A picker robot's rod swings on an 8 mm pin held in a two-eared aluminium fork. This part closes the open end of that joint and passes the screw's clamping force into the ear.

- Ear: 8 mm bore with a 0.5 mm chamfer; flat outer face, 30 mm wide.
- Pin: its end lies 4.5 mm inside that face and has an M5 thread. It must not be touched, or the joint won't clamp.
- Screw: M5 countersunk, ISO 10642, flush when tight, pulling 6 kN.
- The screw must stay centred on the bore.
- Daily damp wipe-down above packed food.
- 480 a year.

A flanged bush does all of this in one small turned piece. I choose 303 stainless because it cuts cleanly from bar and stands the wipe-down without a coating.

The spigot is 7.96 mm across, an easy fit in the 8 mm bore, and 3 mm long. It stops 1.5 mm short of the pin, so the screw's whole pull goes into the ear. The 5.5 mm hole leaves a 1.2 mm wall there.

The head is 3 mm thick because the countersink for an M5 head is 2.85 mm deep. At 16 mm across it bears on the ear outside the bore's chamfer: 6000 N/137 mm² = 44 MPa, which the aluminium can take. The outer edge has a 1 mm chamfer.

CAD program (CadQuery, mm):

```python
"""Joint bush. Z runs outward along the pin from the middle of the fork; the ear's outer face is at z = FORK_HALF."""

import cadquery as cq

CLEARANCE = {3: 3.4, 4: 4.5, 5: 5.5, 6: 6.6, 8: 9, 10: 11, 12: 13.5}
SUNK_HEAD = 2.24  # ISO 10642: head over thread
SLIP = 0.04  # off the diameter of a pilot
EYE_BEARING = (8, 22, 11)  # 30/8, double row
FORK_HALF = 16.5
BUSH_HEAD = 16
BUSH_HEAD_THICK = 3
JOINT_PIN = EYE_BEARING[0]
BUSH_SPIGOT = 3

result = (
    cq.Workplane("XY", origin=(0, 0, FORK_HALF))
    .circle(BUSH_HEAD / 2)
    .extrude(BUSH_HEAD_THICK)
    .faces(">Z")
    .edges()
    .chamfer(1)
    .faces("<Z")
    .workplane()
    .circle((JOINT_PIN - SLIP) / 2)
    .extrude(BUSH_SPIGOT)
    .faces("<Z")
    .edges()
    .chamfer(0.3)
    .faces(">Z")
    .workplane()
    .cskHole(CLEARANCE[5], SUNK_HEAD * 5, 90)
)
```
